The underside of a robot's base is open for wiring and has to be shut against splashes (IP54).

- Opening: 134 mm across, in the floor of a round recess 159 mm across and 5.5 mm deep.
- Seal: an O-ring of 1.5 mm cord lies in a groove in that floor, from 140 to 144.2 mm across.
- Threads: eight M3, evenly spaced on a 150 mm circle. They go right through the floor, 9.5 mm thick, into the inside of the base.
- The base stands on a flat plate level with the recess's mouth. Nothing may reach that plate, screw heads (3 mm high) included.
- No load but the seal's squeeze.
- It comes off whenever the wiring behind it is serviced.
- 200 are needed a year.

Nothing loads this lid except the O-ring, so a flat disc is enough. It is cut by laser from 5052-H32 sheet, which needs no tool and no paint inside the base.

Thickness is set by the recess. With 3 mm screw heads in 5.5 mm of depth, 2 mm of sheet leaves 0.5 mm free above the mounting plate, while 3 mm would put the heads 0.5 mm proud.

The disc is 158 mm across, so it drops into the 159 mm recess with 0.5 mm all round. It covers the whole O-ring groove and 7 mm beyond it. Eight 3.4 mm holes on the 150 mm circle put a screw every 57 mm, just outside the seal, which keeps the thin sheet from lifting between them. Out there the O-ring doesn't guard the threads, and water could creep along them into the base. So the screws go in with medium thread locker all round, which fills the threads and still lets go to a hand key; clean them and put on fresh locker each time the lid has been off. The holes are evenly spaced and the disc is flat, so it fits in any of eight positions and either way up.

The part in CadQuery (millimetres):

```python
"""Closing plate."""

import cadquery as cq

LID_R = 79
LID_T = 2
LID_SCREW_R = 75
LID_SCREWS = 8
CLEARANCE = {2: 2.4, 2.5: 2.9, 3: 3.4, 4: 4.5, 5: 5.5, 6: 6.6, 8: 9}

result = (
    cq.Workplane("XY")
    .circle(LID_R)
    .extrude(LID_T)
    .faces(">Z")
    .workplane()
    .polarArray(LID_SCREW_R, 180 / LID_SCREWS, 360, LID_SCREWS)
    .hole(CLEARANCE[3])
)
```
